A cast cover closes the cable side of a robot's shoulder, and the joint between the two machined faces has to be sealed.
1. Datum: x = 0 on the shoulder's turning axis, z = 0 at its foot.
2. The seat's outer edge follows these arcs, joined by tangents: radius 80 about (−30, 170); hollow radius 100 about (−186, 76); radius 22 about (−56, 35) and (56, 35); hollow radius 75 about (138, 112). The seat is 10 mm wide.
3. M4 screws cross the joint at (−47, 243.5), (−95.5, 207.5), (−101.5, 145), (−81, 80), (−56, 17.5), (0, 17.5), (56, 17.5), (62, 87.5), (48, 163) and (21, 226).
4. The faces close to 0.8 mm apart.
5. IP67, with coolant and oil outside. The screw holes are open to the outside.
6. 800 a year.

The screw holes are wet, so the unbroken part of the seal must pass inside them. I cut a 10 mm band whose outer edge is 0.5 mm in from the seat's, and let each screw through a notch that opens outward. The notches are 4.7 mm wide. About 3.6 mm of continuous rubber remains behind even the tightest one, and 3.1 mm of that lies on the seat.

The sheet is 1 mm soft NBR, which resists oil. Closing the faces to 0.8 mm squeezes it by a fifth.

A steel-rule die cuts the outline, opening and notches in one stroke, and follows the hollow arcs as easily as a straight edge.

The model, in build123d:

```python
"""Shoulder gasket, laid flat: the shoulder's z runs along y here, and the thickness along z."""

import math
from collections import namedtuple
from build123d import *

J2_X, J2_Z = -30, 170
UPPER_L = 440
ELBOW_RISE = 35
DRAFT = math.tan(math.radians(1.1))  # the links part on their middle plane
RIM = 10
GASKET = 1
REBATE_W = 3
REBATE_PLAY = 0.2
PITCH = {3: 0.5, 4: 0.7, 5: 0.8, 6: 1, 8: 1.25, 10: 1, 12: 1}  # M10 and M12 are fine threads
CLEARANCE = {3: 3.4, 4: 4.5, 5: 5.5, 6: 6.6}
Reducer = namedtuple("Reducer",
                     "spline_d ring_d width step cup_d spline_pcd spline_n ring_pcd ring_n screw recess_d oring cord hollow shaft_d input_pcd")
SIZE_17 = Reducer(60, 80, 18.5, 5, 43, 54, 12, 74, 12, 3, 38, 44, 1.5, 9, 25, 17.5)  # open flat type, axis 5; its shaft is the pulley's
GEAR_LID_T = 1
Servo = namedtuple("Servo", "watts frame pcd pilot screw holes flange stator brake encoder shaft_d shaft_l shoulder key end_screw plate socket")
SERVO_750 = Servo(750, 80, 90, 70, 6, 4, 8, 73, 30, 23, 19, 22, 4, 6, 5, 6, 18)  # axis 1
SERVO_400 = Servo(400, 60, 70, 50, 4, 4, 6, 70, 28, 20, 14, 17, 3, 5, 4, 4, 6)  # axis 3
SERVO_200 = Servo(200, 60, 70, 50, 4, 4, 6, 47, 28, 20, 14, 19, 3, 5, 4, 6, 6)  # axis 4
SERVO_100 = Servo(100, 40, 46, 30, 3, 2, 5, 42, 17, 18, 8, 8.5, 1, 2, 3, 3, 6)  # axes 5 and 6
BELT_PITCH = 5
Stage = namedtuple("Stage", "servo motor_teeth teeth belt_l width rise")  # rise: from the motor's face to the middle of the belt
STAGE_1 = Stage(SERVO_750, 34, 34, 290, 12, 18)
STAGE_4 = Stage(SERVO_200, 20, 24, 225, 10, 16)
BOX_Y = 62
BOX_LOW = 16
BOX_TOP = 200
BOX_BEVEL = 14
BOX_OPENING = (50, 29, 185)  # half width, bottom, top
BOX_REBATE_R = 14.5
GAUGE_T = 2
GAUGE_OUTLINE = [(-22.5, -11.5), (-14.5, -11.5), (-14.5, 2.5), (14.5, 2.5), (14.5, -2), (22.5, -2), (22.5, 12.5), (-22.5, 12.5)]
GAUGE_HOLES = [(-10, 7.5), (10, 7.5)]
BOTTOM_D = 208
BOTTOM_OPENING = 186
BOTTOM_PCD = 197
BOTTOM_N = 16
BOTTOM_T = 3
BOTTOM_GASKET_D = 203
MOTOR_1_Z = 145
POSTS = [(x, side * y) for x, y in ((-26, 60), (-56, 50)) for side in (-1, 1)]
PANEL_T, PANEL_HOLES = 3, [(side * y, z) for y, z in ((48, 189), (56, 108), (56, 29), (20, 22)) for side in (-1, 1)]
PLUG_Z = 89
PLUG_CUTOUT = (82, 35)
PLUG_HOLES = (92, 44)
AIR_INLETS, SIGNAL_INLET = [(y, z) for z in (141, 171) for y in (12, 38)], (25, 156)
BOARD_Z = 49
BOARD_HOLES = (82, 24)
CLINCH_D = 4.2
BATTERY_AT = (-20, 152)
BATTERY_EARS = 42
CHEEK_R = 80
SHOULDER_FRONT, SHOULDER_REAR = (-186, 76, -100), (138, 112, -75)
CAP_D = 120
CAP_ROOM_D = 111
HOOD_SEAT = [(J2_X, J2_Z, CHEEK_R), SHOULDER_FRONT, (-56, 35, 22), (56, 35, 22), SHOULDER_REAR]
HOOD_SCREWS = [(-47, 243.5, 103), (-95.5, 207.5, 150), (-101.5, 145, 200), (-81, 80, 180), (-56, 17.5, 270), (0, 17.5, 270), (56, 17.5, 270),
               (62, 87.5, 15), (48, 163, 10), (21, 226, 48)]  # x, z, outward
SLEEVE_1, SLEEVE_4 = (35, 32, 62, 3), (20, 18, 48, 2)  # outside, bore, flange, its thickness
OVAL_TOP, OVAL_LOW, OVAL_HOLLOW = (0, UPPER_L, 63), (24, 275, 56), (-435, 278, -400)
OVAL = [OVAL_LOW, OVAL_TOP, OVAL_HOLLOW]
ARM_SCREWS = [(-53.5, 464, 156), (-44.5, 382.5, 196), (-32, 314, 185), (-12, 238.5, 225), (69.5, 251, 332), (70.5, 328, 6), (62.5, 405, 6),
              (46.5, 475.5, 37)]
MOTOR_3_SLOTS = [(u, side * 38) for u in (-2, -24) for side in (-1, 1)]
TUBE_Y, TUBE_Z, TUBE_EDGE = 53.5, 53, 4  # half sizes of the section that elbow, spacer and forearm share
BELLY_Z = -66
BACK_TILT, BACK_X = 10, 59.5  # the rear cover's seat leans forward, this far from axis 3
BACK_OPENING = (134, 85, -1)  # length, width and middle, down the seat
DOME_SCREWS = [(u, side * 48) for u in (-72, 69) for side in (-1, 1)]
BELLY = (96, 92)
BELLY_T = 4
BELLY_WINDOW = (66, 64)
BELLY_HOLES = (84, 80)
BELLY_REBATE = 5  # the plate bears on metal round a narrow gasket of double thickness
MOTOR_4_X = -28
MOTOR_4_TURN = 8
MOTOR_4_SLOTS = [(-10, 63), (26, 63), (34, 17)]
HUB_R, TAPER_X = 44.5, 123
FORE_BAY_X = (86, 214)
FORE_HOLLOW = (48, -45, -20)
PORT = (58, 46)
PORT_HOLES = (50, 38)
PORT_T = 8
PORT_WINDOW = (42, 28)
AIR_OUTLETS, SIGNAL_OUTLET = [(x, y) for x in (3, 14) for y in (-7, 7)], (-11, 0)
BRACKET_HOLES = [(-5.5, 10), (5.5, 10)]
SHIELD_AT = (4, 10)
SHIELD_HOLES = [(-18, 9.5), (18, 9.5)]
PANEL_THREAD = 12
AIR_THREAD = 5
SLIDE, LONG_SLIDE = (1.5, 1.5), (3.5, 1)  # a motor plate slides toward its pulley and away; the long way, its belt slips on blind
PLATE_1 = [(38, 38), (6, 59), (-42, 69), (-86, 30)]  # half outlines of the motor plates
PLATE_3 = [(32, 27), (6, 44), (-34, 44)]
PLATE_5 = [(21, 21), (8, 35), (-8, 35), (-21, 21)]
PLATE_4 = [(-22, -52), (38, -52), (41, 10), (41, 40), (34, 71), (-18, 71), (-22, 30)]  # y, z in the elbow


def up(z, x=0, y=0):
    return Pos(x, y, z)


def down(z, x=0, y=0):
    return Pos(x, y, z) * Rot(180, 0, 0)


def front(x, y=0, z=0):
    return Pos(x, y, z) * Rot(0, -90, 0)


def rear(x, y=0, z=0):
    return Pos(x, y, z) * Rot(0, 90, 0)


def circle(place, pcd, count, start=None):
    """A bolt circle, by default straddling the place's x axis."""
    start = 180 / count if start is None else start
    return [place * Rot(0, 0, start + 360 * k / count) * Pos(pcd / 2, 0, 0) for k in range(count)]


def spots(place, points):
    return [place * Pos(p[0], p[1], 0) for p in points]


def corners(length, width):
    return [(sx * length / 2, sy * width / 2) for sx, sy in ((1, 1), (-1, 1), (-1, -1), (1, -1))]


def within(place, others):
    """Where other places lie on this one."""
    return [tuple((place.inverse() * other).position)[:2] for other in others]


def mirrored(half):
    return [*half, *((u, -v, *r) for u, v, *r in half[::-1])]


def polar(radius, angle):
    return Vector(radius * math.cos(math.radians(angle)), radius * math.sin(math.radians(angle)))


def rounded(points):
    """Lines through points (u, v) or (u, v, radius of that corner)."""
    edges, last = [], Vector(*points[0][:2])
    for before, corner, after in zip(points, points[1:], points[2:]):
        at, radius = Vector(*corner[:2]), corner[2] if len(corner) > 2 else 0
        back, on = ((Vector(*p[:2]) - at).normalized() for p in (before, after))
        half = math.acos(back.dot(on)) / 2
        leg = radius / math.tan(half)
        edges.append(Edge.make_line(last, at + back * leg))
        if radius:
            edges.append(Edge.make_three_point_arc(at + back * leg, at + (back + on).normalized() * radius * (1 / math.sin(half) - 1), at + on * leg))
        last = at + on * leg
    return [*edges, Edge.make_line(last, Vector(*points[-1][:2]))]


def polygon(points):
    return Face(Wire(rounded([*points, points[0]])))


def section(points):
    """Half a turned piece, from (radius, height) points, to revolve about z."""
    return Plane.XZ * polygon(points)


def turned(points, arc=360):
    return Solid.revolve(section(points), arc, Axis.Z)


def tangents(circles):
    """For each circle of an outline: its centre, its radius, the outward direction where the outline meets it, and how far it turns on it."""
    leave = []
    for (x0, y0, r0), (x1, y1, r1) in zip(circles, [*circles[1:], circles[0]]):
        leave.append(math.degrees(math.atan2(y1 - y0, x1 - x0) - math.acos((r0 - r1) / math.hypot(x1 - x0, y1 - y0))))
    return [(Vector(x, y), r, meet, (out - meet) % 360 if r > 0 else -((meet - out) % 360))
            for (x, y, r), meet, out in zip(circles, [leave[-1], *leave], leave)]


def outline(circles, inset=0):
    """The face that a band round these circles encloses."""
    arcs = [[centre + polar(r - inset, meet + turn * k / 2) for k in range(3)] for centre, r, meet, turn in tangents(circles)]
    return Face(Wire([edge for a, b in zip(arcs, [*arcs[1:], arcs[0]]) for edge in (Edge.make_three_point_arc(*a), Edge.make_line(a[2], b[0]))]))


def oblong(length, width, radius, x=0, y=0):
    """The circles of a rectangle with round corners."""
    return [(x + u, y + v, radius) for u, v in corners(length - 2 * radius, width - 2 * radius)]


class Bore(namedtuple("Bore", "name places d depth lead fit", defaults=[0, False])):
    """A round seat with a flat floor, its mouth at each place; a fit is H7."""

    def solids(self):
        mouth = [(self.d / 2 + self.lead, 0), (self.d / 2, -self.lead)] if self.lead else [(self.d / 2, 0)]
        tool = turned([(0, 0), *mouth, (self.d / 2, -self.depth), (0, -self.depth)])
        return [place * tool for place in self.places]


class Drill(namedtuple("Drill", "name places d depth ream", defaults=[False])):
    """A drilled or reamed hole that ends in the drill's point."""

    def drilled(self):
        return (round(self.d - 0.2, 1), self.depth + 0.6) if self.ream else (self.d, self.depth)

    def solids(self):
        core, deep = self.drilled()
        beyond = [(core / 2, -self.depth), (core / 2, -deep)] if self.ream else []
        tool = turned([(0, 0), (self.d / 2, 0), (self.d / 2, -self.depth), *beyond, (0, -deep - 0.18 * core)])
        return [place * tool for place in self.places]


class Tap(namedtuple("Tap", "name places d depth run_out", defaults=[2])):
    """A tapped hole, drilled run_out pitches deeper than its thread."""

    def drilled(self):
        return round(self.d - PITCH[self.d], 1), self.depth + self.run_out * PITCH[self.d]

    def solids(self):
        core, deep = self.drilled()
        tool = turned([(0, 0), (self.d / 2, 0), (self.d / 2, -self.depth), (core / 2, -self.depth), (core / 2, -deep), (0, -deep - 0.18 * core)])
        return [place * tool for place in self.places]


def cuts(features):
    return [solid for feature in features for solid in feature.solids()]


def pitch_d(teeth):
    return teeth * BELT_PITCH / math.pi


def centres(stage):
    """The distance between a stage's pulleys, from the length of its belt."""
    straight = stage.belt_l - (stage.teeth + stage.motor_teeth) * BELT_PITCH / 2
    return (straight + math.sqrt(straight**2 - 2 * (pitch_d(stage.teeth) - pitch_d(stage.motor_teeth)) ** 2)) / 4


MOTOR_1 = up(MOTOR_1_Z, -centres(STAGE_1)) * Rot(0, 0, 180)
MOTOR_4 = front(MOTOR_4_X, 0, ELBOW_RISE) * Rot(0, 0, 180 - MOTOR_4_TURN) * Pos(centres(STAGE_4), 0, 0) * Rot(0, 0, MOTOR_4_TURN)
MOTOR_5_SLOTS = [(0, -29), (0, 29)]
BACK = Rot(0, 90 - BACK_TILT, 0) * Pos(0, 0, BACK_X)  # the rear cover's seat
BRACKET_1 = down(MOTOR_1_Z, 0, -SLEEVE_1[0] / 2 - 2)
SHIELD = rear(MOTOR_4_X, *SHIELD_AT) * Rot(0, 0, 90)


def box_rebate():
    """Round the box's opening, which its draft makes taller in the middle."""
    y, low, top = BOX_OPENING
    return oblong(2 * (y + REBATE_W), top - low + 2 * (REBATE_W + round(y * DRAFT)), BOX_REBATE_R, 0, (low + top) / 2)


def back_x(z, beyond=0):
    """Where the rear cover's seat lies at a height."""
    tilt = math.radians(BACK_TILT)
    return (BACK_X + beyond) / math.cos(tilt) - z * math.tan(tilt)


def belly_rebate():
    return oblong(*(size + 2 * BELLY_REBATE for size in BELLY_WINDOW), 6 + BELLY_REBATE)


def fore_pocket(hollow=None):
    """The motors' bay in each side of the forearm, or with a hollow the whole belt pocket."""
    half = [(FORE_BAY_X[0] + 6, -29.5, 10), (TAPER_X, -32, 10), (FORE_BAY_X[1] - 10, -32, 10)]
    return [(0, 0, HUB_R - RIM - 1), *mirrored([hollow, *half])] if hollow else mirrored(half)


def fore_rebate():
    """Round a cover's belt room; at the rear it is twice as wide, to pass the seats of the spacer's bolts."""
    return [(x + REBATE_W * (x > TAPER_X), z, r + REBATE_W) for x, z, r in fore_pocket(FORE_HOLLOW)]


Flat = namedtuple("Flat", "outline openings thickness features", defaults=[()])


def discs(d, points):
    return [Pos(p[0], p[1], 0) * Face(Wire.make_circle(d / 2)) for p in points]


def slots(width, points, slide):
    slack, tight = slide
    return [outline([(x - tight, y, width / 2), (x + slack, y, width / 2)]) for x, y in points]


def soft_corners(points, radius):
    """A polygon with every corner rounded."""
    middle = tuple((a + b) / 2 for a, b in zip(points[0], points[-1]))
    return polygon([middle, *((*p, radius) for p in points)])


def motor_plate(servo, shape, bolts, bolt, slide=SLIDE, openings=(), threads=()):
    top = up(servo.plate)
    features = [Bore("motor pilot", [down(0)], servo.pilot, servo.plate + 0.5, 0.3, True),
                Tap("motor threads", circle(down(0), servo.pcd, 4), servo.screw, servo.plate + 2)]
    if threads:
        features.append(Tap("bracket threads", [p * Pos(0, 0, -servo.plate) * Rot(180, 0, 0) for p in spots(top, threads)], 3, servo.plate + 1.5))
    return Flat(soft_corners(shape, 5), [*discs(servo.pilot - 2, [(0, 0)]), *slots(CLEARANCE[bolt], bolts, slide), *openings], servo.plate, features)


def gasket(outside, inside, screws=(), size=4):
    """Screws (u, v, outward) pass through notches in its edge."""
    r = CLEARANCE[size] / 2 + 0.1
    return Flat(outside, [inside, *(Pos(u, v, 0) * Rot(0, 0, out) * outline([(0, 0, r), (15, 0, r)]) for u, v, out in screws)], GASKET)


def narrow_gasket(rebate):
    return Flat(outline(rebate, REBATE_PLAY), [outline(rebate, REBATE_W)], 2 * GASKET)


def outward(points, middle=(0, 0)):
    """Each point with the way to the nearest side."""
    return [(u, v, 90 if v > middle[1] else 270) for u, v in points]


def in_elbow(points):
    return within(MOTOR_4, [front(0, y, z) for y, z in points])


PANEL_OUTLINE = soft_corners([(s * y, z) for s in (1, -1)
                              for y, z in ((BOX_Y, BOX_LOW), (BOX_Y, BOX_TOP - BOX_BEVEL), (BOX_Y - BOX_BEVEL, BOX_TOP))[::s]], 3)
BOTTOM_HOLES = [(*tuple(p.position)[:2], math.degrees(math.atan2(p.position.Y, p.position.X))) for p in circle(up(0), BOTTOM_PCD, BOTTOM_N)]
PLUG_SCREWS = [(u, PLUG_Z + v) for u, v in corners(*PLUG_HOLES)]
BOARD_POSTS = [(u, BOARD_Z + v) for u, v in corners(*BOARD_HOLES)]
BATTERY_SCREWS = [(BATTERY_AT[0] + s * BATTERY_EARS / 2, BATTERY_AT[1]) for s in (-1, 1)]
DOME_SEAT = [(BACK.inverse() * Pos(back_x(z), 0, z)).position.X for z in (ELBOW_RISE + TUBE_Z - 1, BELLY_Z)]
FLAT = {
    "bottom plate": Flat(*discs(BOTTOM_D - 1, [(0, 0)]), discs(CLEARANCE[4], BOTTOM_HOLES), BOTTOM_T),
    "connector plate": Flat(PANEL_OUTLINE,
                            [outline(oblong(*PLUG_CUTOUT, 3, 0, PLUG_Z)), *discs(CLEARANCE[4], PANEL_HOLES),
                             *discs(PANEL_THREAD + 0.3, [*AIR_INLETS, SIGNAL_INLET])], PANEL_T, [
        Drill("holes for standoffs and nuts", spots(up(PANEL_T), BOARD_POSTS + BATTERY_SCREWS + PLUG_SCREWS), CLINCH_D, PANEL_T + 1.5, True)]),
    "zero gauge": Flat(soft_corners(GAUGE_OUTLINE, 1), discs(CLEARANCE[3], GAUGE_HOLES), GAUGE_T),
    "belly plate": Flat(outline(oblong(*BELLY, 6)), discs(CLEARANCE[3], corners(*BELLY_HOLES)), BELLY_T),
    "port plate": Flat(outline(oblong(*PORT, 4)), [], PORT_T,
                       [Drill("screw holes", spots(up(PORT_T), corners(*PORT_HOLES)), CLEARANCE[3], PORT_T + 0.5),
                        Tap("air ports", spots(up(PORT_T), AIR_OUTLETS), AIR_THREAD, PORT_T + 2),
                        Tap("signal port", [up(PORT_T, *SIGNAL_OUTLET)], PANEL_THREAD, PORT_T + 2.5)]),
    "gear lid": Flat(*discs(SIZE_17.ring_d - 0.4, [(0, 0)]), discs(CLEARANCE[3], within(up(0), circle(up(0), SIZE_17.ring_pcd, SIZE_17.ring_n))),
                     GEAR_LID_T),
    "motor plate 1": motor_plate(SERVO_750, mirrored(PLATE_1), within(MOTOR_1, [up(0, x, y) for x, y in POSTS]), 5, LONG_SLIDE,
                                 slots(SLEEVE_1[0] + 2, within(MOTOR_1, [up(0)]), LONG_SLIDE), within(MOTOR_1, spots(BRACKET_1, BRACKET_HOLES))),
    "motor plate 3": motor_plate(SERVO_400, mirrored(PLATE_3), MOTOR_3_SLOTS, 4),
    "motor plate 4": motor_plate(SERVO_200, in_elbow(PLATE_4), in_elbow(MOTOR_4_SLOTS), 4, LONG_SLIDE,
                                 slots(SLEEVE_4[0] + 3, in_elbow([(0, ELBOW_RISE)]), LONG_SLIDE), within(MOTOR_4, spots(SHIELD, SHIELD_HOLES))),
    "wrist motor plate": motor_plate(SERVO_100, mirrored(PLATE_5), MOTOR_5_SLOTS, 4),
    "bottom gasket": gasket(*discs(BOTTOM_GASKET_D - 1.5, [(0, 0)]), *discs(BOTTOM_OPENING, [(0, 0)]), BOTTOM_HOLES),
    "connector gasket": narrow_gasket(box_rebate()),
    "round gasket": gasket(*discs(CAP_D - 1, [(0, 0)]), *discs(CAP_ROOM_D + 1, [(0, 0)])),
    "shoulder gasket": gasket(outline(HOOD_SEAT, 0.5), outline(HOOD_SEAT, RIM + 0.5), HOOD_SCREWS),
    "arm gasket": gasket(outline(OVAL, 0.5), outline(OVAL, RIM + 0.5), ARM_SCREWS),
    "rear gasket": gasket(outline(oblong(DOME_SEAT[1] - DOME_SEAT[0] - 1, 2 * TUBE_Y - 1, TUBE_EDGE, sum(DOME_SEAT) / 2)),
                          outline(oblong(*BACK_OPENING[:2], 8, BACK_OPENING[2])), outward(DOME_SCREWS)),
    "belly gasket": Flat(outline(belly_rebate(), 0.3), [outline(belly_rebate(), BELLY_REBATE - 1)], 2 * GASKET),
    "forearm gasket": narrow_gasket(fore_rebate()),
    "port gasket": gasket(outline(oblong(*PORT, 4)), outline(oblong(*PORT_WINDOW, 4.5)), outward(corners(*PORT_HOLES)), 3),
}
name = "shoulder gasket"

shape, openings, thickness, features = FLAT[name]
blank, tools = shape.cut(*openings), cuts(features)
with BuildPart() as piece:
    extrude(blank, thickness, dir=(0, 0, 1))
    if tools:
        add(tools, mode=Mode.SUBTRACT)

result = piece.part
```
